We have to keep a thin bearing's outer ring down on its shoulder, with even pressure all round, because a dented ring would spoil the rotation.

Take the bearing's upper face as zero. The outer ring is 37 mm outside and 34.7 inside, with 0.2 chamfers, and a shield lies just below its face. The aluminium housing round it has an M39 x 0.5 thread from 0.3 up to its top at 2.0. Under the thread, a 39.2 mm relief runs down to 0.6 below zero. Inside, a 35 mm hub flange turns from 0.3 upward. Above, a platter turns at 2.2.

A motor pushes the rotor sideways and tilts the bearing with a steady 0.4 N m. The whole is baked at 80 C and runs in vacuum. It must be possible to undo the piece from above. 300 a year.

Separate screws would press at points, so a threaded ring does the clamping. It is M39 x 0.5 outside and 1.9 high, which ends it 0.1 below the housing's top and 0.3 below the platter.

The bore is 35.6. That clears the turning flange by 0.3 all round, and still leaves a band about 0.5 wide that presses on the flat of the outer ring. The face touches nothing else.

I turn the clamping face, bore and thread in one chucking, so the face is square to the thread and the pressure is even. The section is only 1.7 wide, so I use 420 stainless rather than aluminium; it also avoids an aluminium thread turning in an aluminium housing. After parting off, one pass of a cutter makes two opposite slots, 2 wide and 0.4 deep, for a ring spanner.

CAD program (build123d, mm):

```python
"""Bearing retainer. Threaded ring that clamps the bearing's outer ring evenly on the housing's shoulder.
Drawn at its height in the stage: the bearing's upper face, the brief's zero, is at z = 18.3 (BEARING_TOP)"""

from math import cos, radians, sin
from build123d import *

SEAM_Z = 13.5
HOUSING_H = 6.8
HOUSING_TOP = SEAM_Z + HOUSING_H
LEAD_IN = 0.3
BEARING_W = 4
SHOULDER_T = 0.8  # the housing's own unbroken shoulder, under the outer ring
BEARING_Z = SEAM_Z + SHOULDER_T
BEARING_TOP = BEARING_Z + BEARING_W
RETAINER_D, RETAINER_BORE, RETAINER_TOP = 39, 35.6, HOUSING_TOP - 0.1  # M39 x 0.5
RETAINER_SLOT_W, RETAINER_SLOT_DEPTH = 2, 0.4  # for a ring spanner


def polar(r, angle):
    return (r * cos(radians(angle)), r * sin(radians(angle)))


def level(z, angle=0):
    """The sketch plane at height z, turned about the axis."""
    return Plane(origin=(0, 0, z), x_dir=(*polar(1, angle), 0), z_dir=(0, 0, 1))


def corners_at(sketch, *places):
    """The sketch's corners nearest to these (r, z) or (x, y) places."""
    return [sketch.vertices().sort_by_distance((*p, 0))[0] for p in places]


bore, outside = RETAINER_BORE / 2, RETAINER_D / 2
with BuildSketch() as section:
    Polygon((bore, BEARING_TOP), (outside, BEARING_TOP), (outside, RETAINER_TOP), (bore, RETAINER_TOP), align=None)
    chamfer(corners_at(section.sketch_local, (outside, BEARING_TOP), (outside, RETAINER_TOP)), LEAD_IN)
with BuildPart() as retainer:
    with BuildSketch(Plane.XZ):
        add(section.sketch)
    revolve(axis=Axis.Z)
    with BuildSketch(level(RETAINER_TOP)):
        Rectangle(2 * RETAINER_D, RETAINER_SLOT_W)
    extrude(amount=-RETAINER_SLOT_DEPTH, mode=Mode.SUBTRACT)

result = retainer.part
```
